- Stops leakage past the thread between a valve sleeve and the hose coupling screwed into it.
- It lies on the floor of the sleeve's socket (z = 0). The floor has a 51 mm bore; the socket is 68.6 mm across near the floor, and its thread above is M68 × 1.5.
- The coupling's spigot comes down on it, turning, and stops on its own shoulder with its end at z = 4 mm. That end is flat, 53 mm inside and about 66 mm outside.
- Water at 1.6 MPa, 2.4 at proof, with foam and salt; −30 to +50 °C.
- It must not bulge into the 51 mm waterway.
- 9,000 a year, replaced at service.

The spigot always stops 4 mm above the floor, so the free thickness alone sets the squeeze. I take 5 mm, which gives a fifth.

Rubber keeps its volume, so the ring must have room to spread. It is 56 mm inside and 66 mm outside, a width of 5 mm. Squeezed to 4 mm it widens to about 6.3 mm, some 0.6 mm each way. Centred, that stays inside the 68.6 mm socket. At 66 mm it also drops through the thread without being screwed in.

The faces grip the rubber, so at mid-height it spreads half as far again, and the loose ring can lie 1.3 mm off centre. With a hole of 53 mm, like the spigot's, the ring would be 6.5 mm wide and spread about 1.2 mm there: 26.5 − 1.2 − 1.3 = 24.0 mm, which is 1.5 mm inside the bore's radius of 25.5 mm. So the hole is 56 mm: the width of 5 mm spreads about 0.9 mm at mid-height, and 28 − 0.9 − 1.3 = 25.8 mm clears the bore. Even off centre, the spigot still bears on over 3 mm of that width all round.

Nitrile suits water and foam. With a plain rectangular section it can be cut from sheet on a steel-rule die, which needs no mould and keeps spares cheap.

CAD program (CadQuery, mm):

```python
"""Outlet gasket."""

import cadquery as cq


class Coupling:
    """The radii of a hose coupling, from the outside inward."""

    def __init__(self, ring, track, ledge, lug, head, thread, bore):
        self.ring = ring
        self.track = track
        self.ledge = ledge
        self.lug = lug
        self.head = head
        self.thread = thread
        self.bore = bore


OUTLET = Coupling(55.5, 50.5, 47, 40.5, 37.3, 34, 26.5)  # Storz 65 face: 81 between the lugs
GASKET_T = 5

c = OUTLET
inner = c.bore + 1.5  # set back, so that the squeezed ring doesn't bulge into the waterway
outer = c.thread - 1
height = GASKET_T

result = cq.Workplane("XY").circle(outer).circle(inner).extrude(height)
```
